When a robot vacuum cleaner stops or is carried, dust must not fall back out of its bin, so a flap has to cover the inlet, open by itself in the fan's draught from 30 Pa on, and close again without a motor. The inlet ends upward in a flat opening of 71.4 x 8.4 mm. From the opening's centre, its rim reaches 6 mm to the rear; in front a flat ledge runs to the bin's wall, 11.4 mm away, and carries two 2 mm pegs, 2 mm high, 8.8 mm forward and 25 mm to either side. Above the opening there are 13 mm of free height. The flap lives in dust, sand and hair, and 100,000 are needed a year.

Thirty pascals on the opening give only 30 × 600 mm² = 0.018 N. A hinge with a pin would jam with grit at such a force, so the flap is one piece of soft sheet rubber that bends beside its pegs and springs back.

Thickness decides how easily it opens, since stiffness grows with its cube. I take 0.5 mm; 1 mm would be eight times as stiff. How far 30 Pa lifts it is still to be tested.

The sheet is 75 x 17.3 mm. That covers the opening by 1.8 mm at each end and about 2 mm at the free edge, enough to lie on the rim and seal. The front edge stops almost 0.4 mm short of the bin's wall. With a sheet 0.3 mm wider, less than 0.1 mm would be left; a die doesn't cut rubber that closely, and a sheet that comes out larger buckles against the wall.

Two 2 mm holes fit the pegs and keep the flap square. The pegs have no heads and can't hold it down, so its front strip is glued to the ledge, up to 2.3 mm from the opening; from there on it is free to bend. The corners are rounded to 2 mm. An outline with two holes is a single stroke of a steel-rule die, so no mould is needed.

CAD program (build123d, mm):

```python
"""Inlet flap. Soft sheet rubber on the inlet's rim: 30 Pa of the fan's draught are to bend it open, and it springs shut.

The origin lies on its underside, 2.5 mm ahead of the opening's centre; y points to the rear.
"""

from build123d import *

DRAFT = 1
FLAP_SIZE = (75, 17.3, 0.5)
FLAP_SHIFT = 0.15  # from the origin back to the sheet's middle: the front edge clears the bin's wall by almost 0.4
FLAP_PEG_D = 2
FLAP_PEGS = ((-25, -6.3), (25, -6.3))


def rect(x0, x1, y0, y1, radius=0):
    with BuildSketch() as sketch:
        with Locations(((x0 + x1) / 2, (y0 + y1) / 2)):
            if radius:
                RectangleRounded(abs(x1 - x0), abs(y1 - y0), radius)
            else:
                Rectangle(abs(x1 - x0), abs(y1 - y0))
    return sketch.face()


def plate(width, height, at=(0, 0), radius=0):
    return rect(at[0] - width / 2, at[0] + width / 2, at[1] - height / 2, at[1] + height / 2, radius)


def disc(diameter, at=(0, 0)):
    with BuildSketch() as sketch:
        with Locations(at[:2]):
            Circle(diameter / 2)
    return sketch.face()


def discs(diameter, places):
    return [disc(diameter, at) for at in places]


def prisms(faces, z0, z1, draft=DRAFT, on=Plane.XY):
    """Sketches extruded from level z0 to z1; they narrow by the draft on the way."""
    with BuildPart():
        solids = [extrude(face, abs(z1 - z0), dir=(0, 0, 1), taper=draft, mode=Mode.PRIVATE).solid()
                  for face in (faces if isinstance(faces, list) else [faces])]
    return [(s if z1 > z0 else s.mirror(Plane.XY)).moved(on.location * Pos(0, 0, z0)) for s in solids]


def pad(faces, z0, z1, draft=DRAFT, on=Plane.XY):
    add(prisms(faces, z0, z1, draft, on))


def pocket(faces, z0, z1, draft=DRAFT, on=Plane.XY):
    add(prisms(faces, z0, z1, draft, on), mode=Mode.SUBTRACT)


with BuildPart() as flap:
    pad(plate(*FLAP_SIZE[:2], at=(0, FLAP_SHIFT), radius=2), 0, FLAP_SIZE[2], 0)
    pocket(discs(FLAP_PEG_D, FLAP_PEGS), 0, FLAP_SIZE[2], 0)

result = flap.part
```
